The front end of a planetary gearbox carries the output shaft's bearings and bolts to the customer's bracket. Stations run forward from the ring gear's front face.

- Bracket: rear face at 9 mm, 3 mm thick, with a 22 mm hole and four M3 x 8 screws on a 28 mm circle.
- Two ball bearings, 16 mm outside and 4 mm wide, at 2.25 to 6.25 mm and 7.25 to 11.25 mm. Hold their outer rings against thrust both ways.
- A carrier of 21.4 mm diameter turns behind them, up to 2.05 mm.
- Ring gear: 36 mm outside, 13.5 mm long, with a centring recess 25 mm wide and 1 mm deep. Four M2.5 x 20 screws at 15.1 mm radius, midway between the M3 screws, clamp it and need 4 mm of thread behind it. Their heads are 5 mm wide.
- Loads: 3 N m; 50 N sideways, 13.5 mm ahead of the bracket's rear face; 20 N axially.
- Keep grease in.
- 100,000 yearly.

Bearing seats, pockets and a pilot in one piece suit die-cast zinc, with the seats turned afterwards.

The bearing centres are 5 mm apart, so the side load puts 50 x 18.25 / 5 = 183 N on the front one. Over 3.5 mm of plain seat that is 183 / (16 x 3.5) = 3.3 MPa, light for zinc. A 0.95 mm shoulder between the seats takes thrust both ways. Its 14.6 mm bore touches only the outer rings.

A 22 mm pilot, 2 mm high, centres in the bracket. The M3 threads are 6 mm deep for the 5 mm of screw that enters. Their drilled holes stop 1.5 mm short of the rear face, so no grease escapes there. At 3 N m each screw takes 3 / 0.014 / 4 = 54 N.

The clamping screws' heads sit at 20 - 13.5 - 4 = 2.5 mm, in pockets well below the bracket.

At the rear, a 24.92 mm spigot centres in the ring, and a 22 mm space clears the carrier. A groove round the rear bearing keeps the casting from being a thick lump.

The part in CadQuery (millimetres):

```python
"""Front flange."""

import math
import cadquery as cq

GAP = 0.15  # between faces that run past each other
CAN_L = 57
DRAFT = 2
PLANET_W = (3.5, 5)
CARRIER_T = (2.6, 3)
BOX_D, FLANGE_T, RING_L, FRONT_L, EDGE = 36, 5.5, 13.5, 9, 0.3
SPIGOT_D = 25
RECESS = 1
SLIP, CAST_WALL = 0.08, 2  # play of the spigots; wall of the die castings
TIE_R, TIE_ANGLE, TIES = 15.1, 45, 4
TIE_HOLE = 2.7
POCKET_W, POCKET_R, POCKET_SIDE, POCKET_FLOOR, POCKET_CORNER = 7.4, 3.3, 2.1, 2.5, 1
PILOT_D, PILOT_H, MOUNT_PCD, MOUNT_D, MOUNT_CORE, MOUNT_DEEP, MOUNT_DRILLED = 22, 2, 28, 3, 2.5, 6, 7.5  # 36 mm gearbox face: 4 x M3
BEARING_D = 16
BEARING_W = 4
BEARING_PROUD, SHOULDER_D, ROOM_D, HUB_WALL = 0.3, 14.6, 22, 1.5
SHIM_T = 0.2
DISTANCE_T, BEARING_FLOAT = 1, 0.05  # ring between the inner rings; the housing's shoulder is so much thinner
RING_Z = CAN_L + FLANGE_T
FRONT_Z = RING_Z + RING_L
PLANET_Z = (RING_Z + RECESS, RING_Z + RECESS + PLANET_W[0] + CARRIER_T[0] + 2 * GAP)
CARRIER_Z = [z + w + GAP for z, w in zip(PLANET_Z, PLANET_W)]
BEARING_Z = [CARRIER_Z[1] + CARRIER_T[1] + SHIM_T + k * (BEARING_W + DISTANCE_T) for k in (0, 1)]
SPIGOT_FIT_D = SPIGOT_D - SLIP
LIP_H = RECESS - 0.2
BEARING_FIT_D = BEARING_D + 0.005
ROOM_FLOOR, SHOULDER_FROM, SHOULDER_TO = (z - FRONT_Z for z in (BEARING_Z[0] + BEARING_PROUD, BEARING_Z[0] + BEARING_W, BEARING_Z[1] - BEARING_FLOAT))


def polar(r, degrees, center=(0, 0)):
    return center[0] + r * math.cos(math.radians(degrees)), center[1] + r * math.sin(math.radians(degrees))


MOUNT_PLACES = [polar(MOUNT_PCD / 2, 90 * k) for k in range(4)]


def turned(points):
    """A solid of revolution about z from (radius, z) corners."""
    return cq.Workplane("XZ").polyline(points).close().revolve(360, (0, 0, 0), (0, 1, 0))


def front_flange_cores():
    """What the die leaves hollow: a pocket and a hole for each tie screw, and a groove round the bearings' hub."""
    flare, slope = math.degrees(math.atan2(POCKET_W / 2 - POCKET_R, BOX_D / 2 - TIE_R)), math.tan(math.radians(DRAFT))
    hub, room, end = BEARING_D / 2 + HUB_WALL, ROOM_D / 2, FRONT_L - CAST_WALL - 1

    # one flank of the pocket, from the heel to the lip; the other mirrors it
    heel = polar(POCKET_R, 90 + flare, (TIE_R, 0))
    side = polar(POCKET_SIDE, flare, heel)
    corner = polar(POCKET_CORNER, flare + 90, side)
    middle = polar(POCKET_CORNER, flare - 60, corner)
    mouth = polar(POCKET_CORNER, flare - 30, corner)
    lip = polar(4, flare + 60, mouth)
    heel_2, side_2, middle_2, mouth_2, lip_2 = ((x, -y) for x, y in (heel, side, middle, mouth, lip))

    pocket = (
        cq.Workplane("XY", origin=(0, 0, POCKET_FLOOR))
        .moveTo(*heel)
        .threePointArc((TIE_R - POCKET_R, 0), heel_2)
        .lineTo(*side_2)
        .threePointArc(middle_2, mouth_2)
        .lineTo(*lip_2)
        .lineTo(*lip)
        .lineTo(*mouth)
        .threePointArc(middle, side)
        .close()
        .extrude(FRONT_L, taper=-DRAFT)
    )
    hole = cq.Solid.makeCone(TIE_HOLE / 2, TIE_HOLE / 2 + 4 * slope, 4, cq.Vector(TIE_R, 0, POCKET_FLOOR - 4), cq.Vector(0, 0, 1))
    pocket = pocket.union(cq.Workplane(obj=hole))

    cores = (
        turned([(hub - (end + 2) * slope, -2), (room + (end + 2) * slope, -2), (room, end), (hub, end)])
        .faces(">Z")
        .edges()
        .fillet(0.6)
    )
    for k in range(TIES):
        cores = cores.union(pocket.rotate((0, 0, 0), (0, 0, 1), TIE_ANGLE + k * 360 / TIES))
    return cores


r, pilot, spigot, seat, neck, top = BOX_D / 2, PILOT_D / 2, SPIGOT_FIT_D / 2, BEARING_FIT_D / 2, SHOULDER_D / 2, FRONT_L + PILOT_H
outside = [(ROOM_D / 2, -LIP_H), (spigot, -LIP_H), (spigot, 0), (r, 0), (r, FRONT_L - EDGE), (r - EDGE, FRONT_L), (pilot, FRONT_L), (pilot, top - EDGE), (pilot - EDGE, top)]
inside = [(seat + EDGE, top), (seat, top - EDGE), (seat, SHOULDER_TO), (neck, SHOULDER_TO), (neck, SHOULDER_FROM), (seat, SHOULDER_FROM), (seat, ROOM_FLOOR + EDGE), (seat + EDGE, ROOM_FLOOR), (ROOM_D / 2, ROOM_FLOOR)]
flange = (
    turned(outside + inside)
    .cut(front_flange_cores())
    .copyWorkplane(cq.Workplane("XY", origin=(0, 0, FRONT_L)))
    .pushPoints(MOUNT_PLACES)
    .hole(MOUNT_D, MOUNT_DEEP)
    .pushPoints(MOUNT_PLACES)
    .hole(MOUNT_CORE, MOUNT_DRILLED)
)

result = flange
```
